Front panel for the controls on a robotic mower's back. It frames a display window and five keys, and carries the circuit board behind them.

Datum: on the centreline of the panel's face, 45.1 behind its front edge, u forward, v left, depths below the face, mm.

- It lies flush in a seat 2 deep in the mower's shell. Seat outline, 0.2 larger all round at the face and 0.4 smaller at the floor: corners (47, 0), (41, ±50), (-33, ±94), (-56, 0), with radii 200, 36, 20, 230. A ledge about 4 wide runs round its floor, and the panel is glued to it.
- Window: 35 × 67 × 1, centred at (3, 0), flush.
- Keys, 10.5 across with a 12.8 flange behind the panel: (14, 49), (-11, 49), (-36.5, 29.5), (-36.5, 0), (-36.5, -29.5).
- Board: top at 8.6, screw holes at (-27, ±15) and (1.5, ±49). Its display, 41 × 73, reaches up to 3.4.
- Finger pressure, rain, full sun.
- 8,000 a year.

The panel is thin, has many openings and is pressed by fingers, so it needs a tough plastic and a mould. Polycarbonate is both tough and stiff at 2 mm, which is all the seat's depth allows. A plain grade yellows and turns brittle in full sun, so it must be a UV-stabilised one.

The edge clears the seat by about 0.2 mm at the floor and 0.7 mm at the face, so it drops in without force. An unbroken bead of glue on the ledge holds it there and keeps the rain out.

The window has a recess 1 mm deep, 0.3 mm larger than the film each way. The opening through it is 4 mm smaller than the film, which leaves a 2 mm ledge to stick it to. The five key holes are 11 mm, 0.25 mm clear all round, and smaller than the keys' flanges, so the keys cannot come out.

Four 5 mm posts reach down to 8.6 mm and set the board's distance, which every key depends on. Their 1.8 mm pilots take small thread-forming screws.

The part in CadQuery (millimetres):

```python
"""Keypad."""

import math
import cadquery as cq

SIDES = (-1, 1)  # right, left
DRAFT = 1.0
PILOT = {2.2: 1.8, 2.9: 2.3, 3.5: 2.8, 4.2: 3.4}  # cored holes for thread-forming screws
KEYPAD_T = 2
KEYPAD_BEVEL = 16
KEYPAD = [(47, 0, 200), (41, 50, 36), (-33, 94, 20), (-56, 0, 230)]
WINDOW_U, WINDOW_SIZE, WINDOW_T = 3, (35, 67), 1
KEYS = {"Red key": [(14, 49), (-36.5, -29.5)], "Violet key": [(-11, 49)], "Blue key": [(-36.5, 29.5)], "Green key": [(-36.5, 0)]}
KEY_D = 10.5
DISPLAY_DEPTH, DISPLAY_SCREWS = 8.6, [(-27, 15), (1.5, 49)]


def lean(height, draft=DRAFT):
    return height * math.tan(math.radians(draft))


def both_sides(half):
    """A plan that is symmetric about the x axis, from the corners of its left half, front to rear."""
    return half + [(x, -y, *r) for x, y, *r in reversed(half) if y]


def pairs(places):
    """Each place (x, y, ...) on the right and on the left."""
    return [(x, side * y, *rest) for x, y, *rest in places for side in SIDES]


def outline(corners):
    """A closed wire through corners (x, y, radius)."""
    wire = cq.Wire.makePolygon([cq.Vector(x, y, 0) for x, y, _ in corners], close=True)
    for x, y, r in corners:
        corner = cq.selectors.NearestToPointSelector((x, y, 0)).filter(wire.Vertices())
        wire = wire.fillet2D(r, corner)
    return wire


def window(width, height, r, depth):
    """A cutter with rounded corners for the display window, from the face down to depth."""
    return (
        cq.Workplane("XY", origin=(WINDOW_U, 0, -depth))
        .box(width, height, depth, centered=(True, True, False))
        .edges("|Z")
        .fillet(r)
    )


plate = (
    cq.Workplane("XY")
    .add(outline(both_sides(KEYPAD)))
    .toPending()
    .offset2D(-(lean(KEYPAD_T, KEYPAD_BEVEL) - 0.1))
    .extrude(-KEYPAD_T, taper=2)
)

screws = cq.Workplane("XY", origin=(0, 0, -DISPLAY_DEPTH)).pushPoints(pairs(DISPLAY_SCREWS))
bosses = screws.circle(5 / 2).extrude(DISPLAY_DEPTH - 1, taper=-DRAFT)
pilots = (
    cq.Workplane("XY", origin=(0, 0, -DISPLAY_DEPTH))
    .pushPoints(pairs(DISPLAY_SCREWS))
    .circle(PILOT[2.2] / 2)
    .extrude(DISPLAY_DEPTH - KEYPAD_T)
)
keys = (
    cq.Workplane("XY")
    .pushPoints([at for places in KEYS.values() for at in places])
    .circle(KEY_D / 2 + 0.25)
    .extrude(-KEYPAD_T)
)

result = (
    plate.union(bosses)
    .cut(pilots)
    .cut(window(WINDOW_SIZE[0] + 0.3, WINDOW_SIZE[1] + 0.3, 1.5, WINDOW_T))
    .cut(window(WINDOW_SIZE[0] - 4, WINDOW_SIZE[1] - 4, 1, KEYPAD_T))
    .cut(keys)
)
```
